We need the piece that joins a manipulator's column to the fixed spindle on which its whole head turns. Take the top of the foot flange as datum.

- Below: the foot flange, and under it the column's flange, each 20 mm thick with a 190 mm hole. Your piece has to centre both.
- Above: the spindle's flange, 225 mm across, seats 270 mm over the datum. It has a pilot of 149.9 mm, 15 long, and twelve M16 x 110 screws of class 10.9 on a 198 mm circle. Flange and washers take 23.4 mm of their length.
- Outside: a brake-disc ring with a 225.3 mm hole lies flush with the top.
- Inside: a 16 mm air hose passes, with end fittings 28 mm across.

The head applies 38 kN m of tipping from any direction, and the screws must keep their tension. Dry hall, 30 a year.

The moment puts 4 x 38,000 / (12 x 0.198) = 64 kN on the worst screw, and its direction changes as the head turns. Short screws would lose their tension as the faces settle. Each hole is therefore plain for its first 55 mm, and the M16 thread lies below. With the spindle's flange and washers, 78 mm of screw can stretch, nearly five diameters.

That needs a thick wall, so the neck is turned from S355 hollow bar, 225 mm outside and 140 inside. Through the screw holes it sees about 49 MPa. The bore leaves ample room for the hose.

The top is faced square, because the spindle stands straight on it, and a 150 mm seat, 20 deep, takes the pilot. At the foot, a 189.7 mm spigot reaches 28 mm down: through the foot flange and 8 mm into the column's. S355 also welds readily to the flange and the disc ring.

CAD program (FreeCAD, mm):

```python
"""Neck. The spindle sits straight on its faced end. The threads lie deep, so that nearly five diameters of each screw can stretch and keep its tension."""

import FreeCAD as App
import Part
from FreeCAD import Vector

WELD_GAP = 0.3  # a cut hole over the tube that is welded into it
PITCH = {4: 0.7, 5: 0.8, 6: 1, 8: 1.25, 10: 1.5, 12: 1.75, 16: 2, 20: 2.5, 24: 3}
CLEAR = {5: 5.5, 6: 6.6, 8: 9, 10: 11, 12: 13.5, 16: 17.5, 20: 22}
FLANGE_T = 20
NECK_D, NECK_BORE, NECK_H, NECK_SPIGOT, NECK_SEAT = 225, 140, 270, 190, 150
SPINDLE_PCD = 198
SPINDLE_SCREWS = 12
SCREW_STRETCH = 55
DOWN = Vector(0, 0, -1)


def half_section(*corners):
    """The face of a turned piece, as radius and height; a corner's third number is its chamfer."""
    points = []
    for before, c, after in zip(corners[-1:] + corners[:-1], corners, corners[1:] + corners[:1]):
        here = Vector(c[0], 0, c[1])
        if len(c) > 2:
            for n in (before, after):
                points.append(here + (Vector(n[0], 0, n[1]) - here).normalize() * c[2])
        else:
            points.append(here)
    return Part.Face(Part.makePolygon(points + points[:1]))


def sink(d, depth):
    """A hole down from the origin."""
    return Part.makeCylinder(d / 2, depth, Vector(0, 0, 0), DOWN)


def drilled(d, depth):
    """A blind hole that ends in the drill's point."""
    point = Part.makeCone(d / 2, 0, 0.3 * d, Vector(0, 0, -depth), DOWN)
    return sink(d, depth).fuse(point)


def tap(d, depth):
    """A blind thread down from the origin, drilled three pitches deeper."""
    return sink(d, depth).fuse(sink(round(d - PITCH[d], 1), depth + 3 * PITCH[d]))


spigot, foot = (NECK_SPIGOT - WELD_GAP) / 2, -FLANGE_T - 8
section = half_section((NECK_BORE / 2, foot), (spigot, foot, 1), (spigot, 0), (NECK_D / 2, 0), (NECK_D / 2, NECK_H, 1),
                       (NECK_SEAT / 2, NECK_H, 1), (NECK_SEAT / 2, NECK_H - 20), (NECK_BORE / 2, NECK_H - 20))
neck = section.revolve(Vector(0, 0, 0), Vector(0, 0, 1), 360)

hole = drilled(CLEAR[16], SCREW_STRETCH).fuse(tap(16, SCREW_STRETCH + 36)).removeSplitter()
hole.translate(Vector(SPINDLE_PCD / 2, 0, NECK_H))
holes = [hole.rotated(Vector(0, 0, 0), Vector(0, 0, 1), i * 360 / SPINDLE_SCREWS) for i in range(SPINDLE_SCREWS)]

result = neck.cut(holes).removeSplitter()
Part.show(result)
```
